This is the mouth of a watertight 110 V cable connector, used outdoors. It receives the plug and carries a sprung, locking lid. Datum: the rear joint face, z forward, y up.
- Plug: bore 44.3 to 45.5 mm, at least 37 deep from the rim at z 49; keyway at 6 o'clock for a ridge 6 × 3.5.
- Contact insert, from behind: flange 38.7 mm, front face at z 4.25; body 36.2 mm; clocked at 12 o'clock.
- Rear housing: ring of radius 20.4 to 22.2, entering 1.5 mm; O-ring 40 × 1.5; M3 screws at x ±26.3, entering 5.5 mm.
- Lid: arm 18.5 wide on a 4 mm pin at z 28, y 36.2; opens 135 degrees, then stops.
- Lock: two lugs, 8 wide, 3 thick, inner radius 28.2, turn 45 degrees clockwise from 3 and 9 o'clock. Ramps 61.4 across, faces at z 45. Loads 95 N and 3 N m.
- Gasket: 0.8 mm squeeze on the rim.
- 50,000 a year.

The shape carries ramps, hinge and seal faces at once, so I mould it in PA6 V0. A core forms the bore, and two side slides form ramps, ears and pin holes.

The bore drafts from 45.2 mm near the rim to 44.3 at its floor, inside the plug's limits throughout. The barrel swells only over the keyway, leaving 1.6 mm of wall there at the rim. Except round the keyway, the rim ends in a 1 mm flat land, which keeps the gasket force low.

Each ramp has a 1 mm lead-in, a flat land and an end wall. Half of 95 N acts 3.9 mm out from the barrel. Spread over 8 mm of root, 2.9 thick, that gives about 17 MPa of bending.

The hinge block is hollow with 3 mm cheeks, and its sloping roof stops the arm. The O-ring groove is 2.65 deep: 1.5 for the entering ring and 1.15 for the cord, a 23% squeeze. Blind 4 mm holes in the ears take brass inserts, so the screws do not thread into plastic.

CAD program (build123d, mm):

```python
"""Front housing."""

from math import cos, radians, sin, tan
from build123d import *

WALL, DRAFT, PLAY = 2.5, 0.6, 0.25
SLOPE = tan(radians(DRAFT))
BORE_R = 22.6
INSERT_R = 18.1
KEYWAY_W, KEYWAY_R, KEYWAY_WALL = 7.5, 26.2, 1.6
BARREL_R, NECK_R, NECK_L, MOUTH = 26, 23.3, 5, 49
RECESS_R, RECESS_L, FLOOR = 19.5, 4.5, 7.5  # seat of the insert
KEY_W, KEY_R = 3, 18.4  # sets the insert's clock position
ORING_ROOM = 1.15
GROOVE_R = 20.3
GROOVE_W = 2
REGISTER_L = 1.5
EAR_AT = 26.3
EAR_R = 4.1
EAR_FLANK = 30
FRONT_EAR_L = 10.5
BRASS_D = 4
BRASS_HOLE_L = 7
TWIST = 45
LUG_W = 8
LUG_T = 3
LUG_R = 28.2
RAMP_R, RAMP_T, RAMP_START, RAMP_LAND, RAMP_RISE = 30.7, 3, 17, 38, 1
PIN_Z = 28
PIN_Y = 36.2
PIN_D = 4
BLOCK_W, CHEEK_GAP, CHEEK_R, CHEEK_FOOT, ROOF_EDGE = 25, 19, 5.8, 35, 22.1
ROOF_SLOPE, NOSE_SLOPE, NOSE_Z, NOSE_UNDER = 15, -40, 37, 32
SPOT_D, SPOT_DEPTH = 7.8, 0.4
RING_Z = 42
SEAL_R = 23.4
SEAL_LAND = 1


def turned(points, mode=Mode.ADD, arc=360, start=0):
    """Revolves an outline of (radius, z) about z."""
    with BuildSketch(Plane.XZ.rotated((0, 0, start))) as outline:
        Polygon(*points, align=None)
    revolve(outline.sketch, Axis.Z, arc, mode=mode)


def polar(r, angle):
    return r * cos(radians(angle)), r * sin(radians(angle))


def pair(r):
    return (r, 0), (-r, 0)


def on_slope(r, slope, z):
    """The point (z, y) on a slope that passes over the hinge pin at the distance r."""
    return z, PIN_Y + r / cos(radians(slope)) + (z - PIN_Z) * tan(radians(slope))


def ear_outline():
    tip = EAR_AT + EAR_R / sin(radians(EAR_FLANK))
    side = tip * tan(radians(EAR_FLANK))
    with BuildSketch() as ears:
        Polygon((tip, 0), (0, side), (-tip, 0), (0, -side), align=None)
        fillet(ears.vertices(), EAR_R)
    return ears.sketch


def block_hollow():
    """The room under the hinge block's roof and between its cheeks."""
    with BuildPart() as room:
        with BuildSketch(Plane.ZY):
            Polygon((FLOOR, 0), (MOUTH, 0), (MOUTH, 2 * PIN_Y), (ROOF_EDGE, 2 * PIN_Y), on_slope(CHEEK_R, ROOF_SLOPE, ROOF_EDGE),
                    *(on_slope(CHEEK_R - WALL, ROOF_SLOPE, z) for z in (ROOF_EDGE - 1.5, FLOOR)), align=None)
        extrude(amount=BLOCK_W, both=True)
        with BuildSketch(Plane.XY.offset(MOUTH)):
            Rectangle(CHEEK_GAP + 2 * (MOUTH - ROOF_EDGE) * SLOPE, 3 * PIN_Y)
        extrude(amount=-MOUTH, taper=DRAFT, mode=Mode.INTERSECT)
    return room.part


rim_r = BARREL_R - (MOUTH - NECK_L) * SLOPE
ramp_z = RING_Z + LUG_T
with BuildPart() as block:
    with BuildSketch(Plane.ZY) as cheek:
        bend = (ROOF_SLOPE - NOSE_SLOPE) / 2
        peak = PIN_Z + polar(CHEEK_R / cos(radians(bend)), 90 + ROOF_SLOPE - bend)[0]
        Polygon((NECK_L, INSERT_R), (CHEEK_FOOT, INSERT_R), (CHEEK_FOOT, NOSE_UNDER), (NOSE_Z - 0.5, NOSE_UNDER + 0.3),
                on_slope(CHEEK_R, NOSE_SLOPE, NOSE_Z), on_slope(CHEEK_R, ROOF_SLOPE, peak),
                on_slope(CHEEK_R, ROOF_SLOPE, NECK_L), align=None)
        fillet(cheek.vertices().sort_by(Axis.Y)[-1], CHEEK_R)
        fillet(cheek.vertices().group_by(Axis.X)[0].sort_by(Axis.Y)[-1], 3)
        fillet(cheek.vertices().sort_by(Axis.X)[-1], 1.5)
    extrude(amount=BLOCK_W / 2, both=True)
    fillet([e for e in block.edges() if abs(e.center().X) > 1 and e.center().Y > NOSE_UNDER + 1], 0.6)
    add(block_hollow(), mode=Mode.SUBTRACT)
    with Locations(*(Plane((s * BLOCK_W / 2, PIN_Y, PIN_Z), z_dir=(s, 0, 0)) for s in (1, -1))):
        CounterBoreHole(PIN_D / 2 + 0.05, SPOT_D / 2, SPOT_DEPTH)
with BuildPart() as ramp:  # lead-in, flat land and end stop
    for back, end in (ramp_z, RAMP_START), (RING_Z, TWIST):
        turned([(NECK_R, back), (RAMP_R, back), (RAMP_R, ramp_z + RAMP_T - 0.3), (NECK_R, ramp_z + RAMP_T)], arc=90 - end, start=-90)
    split(bisect_by=Plane.YZ.offset(BLOCK_W / 2))
    with BuildSketch(Plane.XY.offset(RING_Z)):
        Rectangle(3 * RAMP_R, LUG_W, -TWIST)
    extrude(amount=LUG_T, mode=Mode.SUBTRACT)
    with BuildSketch(Plane.ZY):
        start, land = polar(NECK_R, -RAMP_START)[1], polar(LUG_R, -RAMP_LAND)[1]
        Polygon((ramp_z, land), (ramp_z + RAMP_RISE, start), (ramp_z, start), align=None)
    extrude(amount=RAMP_R, both=True, mode=Mode.SUBTRACT)
with BuildPart() as part:
    extrude(ear_outline(), FRONT_EAR_L)
    fillet(part.edges().group_by(Axis.Z)[-1], EAR_R - 0.5)
    turned([(0, 0), (NECK_R, 0), (NECK_R + 0.1, NECK_L), (BARREL_R - 0.4, NECK_L), (BARREL_R, NECK_L + 0.4),
            (rim_r, MOUTH - 1), (SEAL_R + SEAL_LAND, MOUTH), (0, MOUTH)])
    add(block.part)
    with PolarLocations(0, 2):
        add(ramp.part)
    with BuildSketch(Plane.XY.offset(NECK_L)):  # the barrel swells only over the keyway, for an even wall
        grow = KEYWAY_WALL + BARREL_R - rim_r
        RectangleRounded(KEYWAY_W + 2 * grow, KEYWAY_R + grow, 1.5 + grow, align=(Align.CENTER, Align.MAX))
    extrude(amount=MOUTH - NECK_L, taper=DRAFT)
    turned([(0, 0), (RECESS_R + 0.05, 0), (RECESS_R, RECESS_L), (INSERT_R + 0.2, RECESS_L), (INSERT_R + PLAY, FLOOR),
            (BORE_R - (MOUTH - FLOOR) * SLOPE, FLOOR), (BORE_R, MOUTH - 1), (SEAL_R, MOUTH), (0, MOUTH)], Mode.SUBTRACT)
    with BuildSketch(Plane.XY.offset(MOUTH)):
        RectangleRounded(KEYWAY_W, KEYWAY_R, 1.5, align=(Align.CENTER, Align.MAX))
    extrude(amount=FLOOR - MOUTH, taper=DRAFT, mode=Mode.SUBTRACT)
    with BuildSketch(Plane.XY.offset(RECESS_L)):
        with Locations((0, KEY_R)):
            Rectangle(KEY_W, 1.5, align=(Align.CENTER, Align.MIN))
    extrude(amount=-RECESS_L, taper=DRAFT)
    outer, depth = GROOVE_R + GROOVE_W, REGISTER_L + ORING_ROOM
    turned([(GROOVE_R, 0), (outer, 0), (outer, depth), (GROOVE_R, depth)], Mode.SUBTRACT)
    with Locations(*pair(EAR_AT)):
        Hole(BRASS_D / 2, BRASS_HOLE_L)

result = part.part
```
